- A light-tight passage for a level beam, from a mirror block back to a filter wheel's housing. It also holds the lens that focuses the beam.
- Datum: the mirror block's rear face and the beam's axis.
- Mirror block: a round seat, 15.05 mm across and 3.5 mm deep. The beam leaves it 9.5 mm wide.
- Wheel housing: its face is 13 mm behind the datum, with a recess 15.5 mm across and 3 mm deep round a 10 mm light hole. Block and housing are fixed separately, so their axes may differ slightly.
- An O-ring, 16 mm inside and 1 mm thick, shuts out light at the housing. It wants a gap of 0.8 mm.
- Lens: plano-convex glass, 12 mm across, 1.5 mm edge, convex face of 15.5 mm radius toward the mirror. Its edge lies 11.4 to 12.9 mm behind the datum.
- No load but the ring's squeeze. Room air.
- 300 needed yearly.

The lens must sit square on the beam, and its position comes from the block's seat. A turned tube gives spigot and bore a common axis. It is 6061-T6, anodised black inside and out so that its bore reflects little.

At the front a 15 mm spigot, 3 mm long, is cemented into the block. The body behind it is 19 mm across and 12.2 mm long, which leaves 13 − 12.2 = 0.8 mm to the housing for the O-ring. The body's end face is wide enough to back the ring, which is 18 mm outside.

A second 15 mm spigot carries the ring and enters the housing's recess by 2.2 mm. It has 0.25 mm of room all round, so a small error between block and housing doesn't strain the neck. The overlap also blocks the straight path for light.

The bore is 10 mm, wider than the beam. From 11 mm on it opens to 12.1 mm, and the lens goes in from the rear until its curved face rests on that step. Optical epoxy round its edge keeps it there. The wall round the lens is at least 1.45 mm.

The model, in FreeCAD:

```python
"""Mirror neck."""

import FreeCAD as App
import Part
from FreeCAD import Vector

BASE_BACK = 61
LIGHT_D = 10
LENS_D = 12
HOUSING_H = 17
WHEEL_PLATE_T = 6
HOUSING_Y = BASE_BACK - WHEEL_PLATE_T - HOUSING_H
MIRROR_Y = (-13, 25)
MIRROR_NECK_D = 19
SPIGOT_D = 15
SPIGOT_L = 3
CORD_SEAT = 0.8
MIRROR_NECK_L = HOUSING_Y - MIRROR_Y[1] - CORD_SEAT
RELAY_Z = 11

r, spigot, seat, bore, length = MIRROR_NECK_D / 2, SPIGOT_D / 2, LENS_D / 2 + 0.05, LIGHT_D / 2, MIRROR_NECK_L

neck = Part.makeCylinder(r, length)
spigots = Part.makeCylinder(spigot, length + 2 * SPIGOT_L, Vector(0, 0, -SPIGOT_L))
light_bore = Part.makeCylinder(bore, length + 2 * SPIGOT_L + 2, Vector(0, 0, -SPIGOT_L - 1))
lens_seat = Part.makeCylinder(seat, length + SPIGOT_L - RELAY_Z + 1, Vector(0, 0, RELAY_Z))

result = neck.fuse(spigots).cut(light_bore).cut(lens_seat).removeSplitter()
Part.show(result)
```
